- Joins a robot's forearm to its hand, from one side only, and holds the gears of the last two axes. Datum: wrist centre; "out" is sideways, "up" across.
- Forearm joint 190 mm behind: M6 at 46 out (0, ±56 up) and 140 out (±63 up); 6 mm dowels at 46 out, ±28 up. The motors' 12 mm plate lies between, held to this part by M4 at 108 out, ±64 up.
- Bend axis runs sideways through the datum: bearing 80 × 120 × 16 at 82 to 98 out, lip seal 90 × 110 × 7 inside it. The hand turns within 74 out.
- Ring gears, up to 140 mm across, and their shaft turn outside the bearing, up to 138 out.
- Two pinion shafts point forward at 119.5 out, 33 up and 123 out, 20 down; bearings 20 × 42 × 12 at 92 and 140 behind.
- Each has a 43 mm wheel at 158 to 168 behind, driven from a motor 29 mm away: at 91 out, 31 up and 96 out, 31 down.
- Load: 245 N, 204 mm ahead; bend drive peaks at 166 N m.
- Greased inside, splashed outside; 3,000 a year.

Everything here depends on how the bend bearing and the two pinions lie to each other, so one casting holds them all. It is A356 for low weight at the arm's end, poured in sand on cores, which shape the gear room and a pocket in the neck.

A round case, 156 mm across, runs from 74.5 to 140 mm out. The bearing's seat is 15.8 mm deep, so the 16 mm bearing stands 0.2 mm proud and its clamp ring bears on it alone. Beyond it a 143 mm bore gives the ring gears room, and a lid closes the outside.

The pinions' 42 mm bores lie 53 mm apart, which leaves 11 mm of metal between them. They open toward the motors, so the shafts go in from there. A pocket 38 mm deep in the joint face holds the spur wheels.

The joint flange is 23 mm thick, cut down to 12 mm under the screw heads.

The model, in CadQuery:

```python
"""Wrist housing, about the wrist centre: ahead is +x, out is -y, up is +z. The forearm joint's levels (688 to 712) count from 890 mm behind it."""

import math
import cadquery as cq


def polar(radius, angle, centre=(0, 0)):
    return centre[0] + radius * math.cos(math.radians(angle)), centre[1] + radius * math.sin(math.radians(angle))


def bolt_circle(diameter, count, start=0):
    return [polar(diameter / 2, start + 360 * k / count) for k in range(count)]


def box(x0, x1, y0, y1, radius):
    return [(x0, y0, radius), (x1, y0, radius), (x1, y1, radius), (x0, y1, radius)]


FOREARM = 890
DRAFT = 2
LEAD_IN = 0.5
NIP = 0.2  # a bearing stands this far proud, so that its clamp ring or keeper bears on it alone
SQUEEZED = 0.8
PLUG, PLUG_PITCH, PLUG_DEPTH = 10, 1, 11  # the grease outlet, M10 x 1; the inlet is in the lid
METRIC = {4: (0.7, 4.5), 5: (0.8, 5.5), 6: (1, 6.6)}  # pitch, clearance hole
FOREARM_FRONT = 688
WRIST_JOINT = 700
SIDE_S = 151
WEB_Y = -36
SIDE_R = 12
WRIST_FACE = [(WEB_Y, -75.5, 8), (WEB_Y, 75.5, 8), (-SIDE_S, 71.5, SIDE_R), (-SIDE_S, -71.5, SIDE_R)]  # y, z
CASE_R = 78
CASE_IN = 74.5
CASE_OUT = 140
CASE_PARTING = 108
EAR_ANGLE = 55
LID_RECESS, HAND_RECESS = 176, 182
WRIST_REAR = WRIST_JOINT - FOREARM
WRIST_NECK = [(WRIST_REAR + 10, -57, -SIDE_S + 0.5, 70), (-150, -60, -SIDE_S + 1, 69), (-112, -75, -149, 68), (-20, -79, -145, 73)]  # x, inner y, outer y, half height
J5_BEARING_S = 82
CASE_BORE = [(110, J5_BEARING_S), (120, 98 - NIP), (143, CASE_OUT)]  # diameter, end
J5_PINION_S, J6_PINION_S = 119.5, 123  # the J6 pinion passes over the J5 ring's teeth
J5_OFFSET, J6_OFFSET = -33, 20
SHAFT_YZ = [(-J5_PINION_S, -J5_OFFSET), (-J6_PINION_S, -J6_OFFSET)]
BEARING_OUTSIDE, BEARING_WIDTH = 42, 12
PINION_BEARING_X = (92, 140)  # angular contact, back to back; shoulder and keeper clamp the outer rings and their spacer, the nut the inner ones
OUTER_SEAT = 36
KEEPER_X = PINION_BEARING_X[1] + BEARING_WIDTH
SPUR_ROOM, SPUR_FLOOR = box(-145.5, -76, -46, 56, 22), NIP - KEEPER_X
PINION_WAY = 26
SHOULDER_SINK = (OUTER_SEAT - PINION_WAY) / 2  # the bearing's shoulder is relieved at 45 degrees, which leaves a wall under the lid's recess

# screws: size, length, points, seat, way (the side of the seat that the heads are on), grip
PLATE_BOLTS = (4, 20, [(-108, -64), (-108, 64)], FOREARM_FRONT, -1, WRIST_JOINT - FOREARM_FRONT)
KEEPER_T = 4
KEEPER_BOLTS = (5, 16, [(-96, 46), (-135, 7), (-107, 6), (-94, -16)], -KEEPER_X - KEEPER_T, -1, KEEPER_T + NIP)
J5_CLAMP_BOLTS = (4, 12, bolt_circle(131, 8, 22.5), 102, 1, 4 + NIP)
LID_BOLTS = (4, 10, [polar(80, angle) for angle in (-EAR_ANGLE, EAR_ANGLE, 180)], CASE_OUT + 2, 1, 2)

WRIST_BOLT, WRIST_SEAT, WRIST_GRIP = 6, WRIST_JOINT + 12, 24
WRIST_POINTS = [(-46, z) for z in (-56, 0, 56)]
BRIDGE_POINTS = [(-140, -63), (-140, 63)]  # in the outer corners, in line with the forearm's walls
WRIST_FLANGE, SCALLOP, SCALLOPS = 23, 63, [polar(26, math.copysign(120, z), (y, z)) for y, z in BRIDGE_POINTS]  # their heads sit in scallops of the flange
WRIST_DOWELS = [(-46, -28), (-46, 28)]
LID_SEAL, LID_CORD = 147, 1.5

SIDE = cq.Plane.named("XZ")
FRONT = cq.Plane.named("YZ")
JOINT = cq.Plane.named("YZ", origin=(-FOREARM, 0, 0))
WRIST_DRAIN = (-178, -92, -73.8)


def outline(plane, level, corners, inset=0.0):
    """A closed wire at a level over the plane, anticlockwise through corners (x, y, radius), moved inward by inset."""
    points, bends = [cq.Vector(x, y) for x, y, _ in corners], []
    for k, (point, corner) in enumerate(zip(points, corners)):
        a, b = (point - points[k - 1]).normalized(), (points[(k + 1) % len(points)] - point).normalized()
        half = a.getAngle(b) / 2
        inward = cq.Vector(-a.y - b.y, a.x + b.x).normalized()
        tip = point + inward * (inset / math.cos(half))
        radius = corner[2] - inset
        run = radius * math.tan(half)
        bends.append((tip - a * run, tip + inward * (radius / math.cos(half) - radius), tip + b * run))
    wire = cq.Workplane(plane).workplane(offset=level).moveTo(bends[-1][2].x, bends[-1][2].y)
    for start, middle, end in bends:
        wire = wire.lineTo(start.x, start.y).threePointArc((middle.x, middle.y), (end.x, end.y))
    return wire.close()


def lofted(plane, *levels):
    """A ruled solid through levels (height over plane, corners, inset)."""
    return cq.Workplane(obj=cq.Solid.makeLoft([outline(plane, *level).val() for level in levels], True))


def drafted(plane, corners, z0, z1, widest):
    """A prism that narrows by the draft to both sides of its widest level."""
    return lofted(plane, *[(z, corners, abs(z - widest) * math.tan(math.radians(DRAFT))) for z in sorted({z0, widest, z1})])


def rod(plane, diameter, z0, z1, points=((0, 0),)):
    return cq.Workplane(plane).workplane(offset=z0).pushPoints(points).circle(diameter / 2).extrude(z1 - z0)


def blind(plane, points, level, way, diameter, depth, drill, run_out):
    """Tapped or reamed holes, with the drill's run-out and point; way is the side that they open to."""
    point = depth + run_out + drill / 2 * math.tan(math.radians(20))
    profile = [(0, 0), (diameter / 2, 0), (diameter / 2, depth), (drill / 2, depth), (drill / 2, depth + run_out), (0, point)]
    hole = cq.Workplane("XZ").polyline([(r, -way * z) for r, z in profile]).close().revolve(360, (0, 0), (0, 1)).val()
    return cq.Workplane(plane).workplane(offset=level).pushPoints(points).eachpoint(lambda loc: hole.moved(loc), True)


def tapped(bolts, plane):
    """The threads that a set of screws goes into."""
    size, length, points, seat, way, grip = bolts
    pitch = METRIC[size][0]
    return blind(plane, points, seat - way * grip, way, size, length - grip + 1.5 * pitch, size - pitch, 2 * pitch)


def case_outline():
    """The round gear case with its three ears."""
    corners = [(-EAR_ANGLE, 29, 10), (0, 26, CASE_R), (EAR_ANGLE, 29, 10), (118, 34, CASE_R), (180, 28, 10), (242, 34, CASE_R)]  # angle, half the turn, radius
    return [(*polar(CASE_R / math.cos(math.radians(half)), angle), radius) for angle, half, radius in corners]


def neck(x, inner, outer, half):
    return x, [(inner, 2 - half, 9), (inner, half - 2, 9), (-116, half, 20), (outer, half - 20, 14), (outer, 20 - half, 14), (-116, -half, 20)]


def case_bore():
    """The stepped room of the J5 bearing and the gears, with lead-ins."""
    start, points = CASE_IN, [(0, -CASE_IN), (CASE_BORE[0][0] / 2 + LEAD_IN, -CASE_IN)]
    for diameter, end in CASE_BORE:
        r = diameter / 2
        points += [(r, -start - (LEAD_IN if start == CASE_IN else 0)), (r, LEAD_IN - end), (r + LEAD_IN, -end)]
        start = end
    return cq.Workplane("XY").polyline([*points, (0, -CASE_OUT)]).close().revolve(360, (0, 0), (0, 1))


def pinion_bore(y, z):
    """The way of a pinion's shaft and the seat of its bearings."""
    way, seat, shoulder = PINION_WAY / 2, BEARING_OUTSIDE / 2, -PINION_BEARING_X[0]
    return (
        cq.Workplane("XY", origin=(0, y, z))
        .polyline([
            (-48, 0), (-48, way + LEAD_IN), (-48 - LEAD_IN, way),
            (shoulder + SHOULDER_SINK, way), (shoulder, OUTER_SEAT / 2), (shoulder, seat),
            (SPUR_FLOOR + LEAD_IN, seat), (SPUR_FLOOR, seat + LEAD_IN), (SPUR_FLOOR, 0),
        ])
        .close()
        .revolve(360, (0, 0), (1, 0))
    )


# flange, neck and gear case
housing = (
    outline(FRONT, WRIST_REAR, WRIST_FACE).extrude(WRIST_FLANGE)
    .union(lofted(FRONT, *[neck(*row) for row in WRIST_NECK]))
    .union(drafted(SIDE, case_outline(), CASE_IN - 2, CASE_OUT + 2, CASE_PARTING))
)

# the pocket in the neck
housing = housing.cut(drafted(SIDE, box(-140, -84, -50, 50, 16), 40, 92, 40).faces("<Y").edges().fillet(8))

# recesses for the lid, the hand and the heads of the joint's screws
bolt_seat = WRIST_SEAT - FOREARM
housing = (
    housing
    .cut(rod(SIDE, LID_RECESS, CASE_OUT, SIDE_S + 10))
    .cut(rod(SIDE, HAND_RECESS, CASE_IN - 10, CASE_IN))
    .cut(cq.Workplane("XY").box(WRIST_REAR + 28 - bolt_seat, 26, 160, centered=False).translate((bolt_seat, -56, -80)))
    .cut(rod(JOINT, SCALLOP, WRIST_SEAT, WRIST_SEAT + 12, SCALLOPS))
)

# bores and the spur gears' room
housing = housing.cut(case_bore()).cut(outline(FRONT, WRIST_REAR, SPUR_ROOM).extrude(SPUR_FLOOR - WRIST_REAR))
for y, z in SHAFT_YZ:
    housing = housing.cut(pinion_bore(y, z))

# screws and dowels
housing = (
    housing
    .cut(rod(JOINT, METRIC[WRIST_BOLT][1], WRIST_SEAT - WRIST_GRIP, WRIST_SEAT, WRIST_POINTS + BRIDGE_POINTS))
    .cut(tapped(PLATE_BOLTS, JOINT))
    .cut(blind(FRONT, WRIST_DOWELS, WRIST_REAR, -1, 6, 8, 5.8, 1))
    .cut(tapped(KEEPER_BOLTS, FRONT))
    .cut(tapped(J5_CLAMP_BOLTS, SIDE))
    .cut(tapped(LID_BOLTS, SIDE))
)

# the lid's O-ring groove, which squeezes the ring by a fifth
housing = housing.cut(
    cq.Workplane(SIDE).workplane(offset=CASE_OUT)
    .circle(LID_SEAL / 2 + 1.15 * LID_CORD)
    .circle(LID_SEAL / 2 - 0.15 * LID_CORD)
    .extrude(-SQUEEZED * LID_CORD)
)

# the grease outlet
housing = housing.cut(
    cq.Workplane("XY", origin=WRIST_DRAIN).workplane(offset=-1)
    .circle(PLUG / 2).extrude(PLUG_DEPTH + 1)
    .faces(">Z").workplane()
    .circle((PLUG - PLUG_PITCH) / 2).extrude(32 - PLUG_DEPTH)
)

result = housing
```
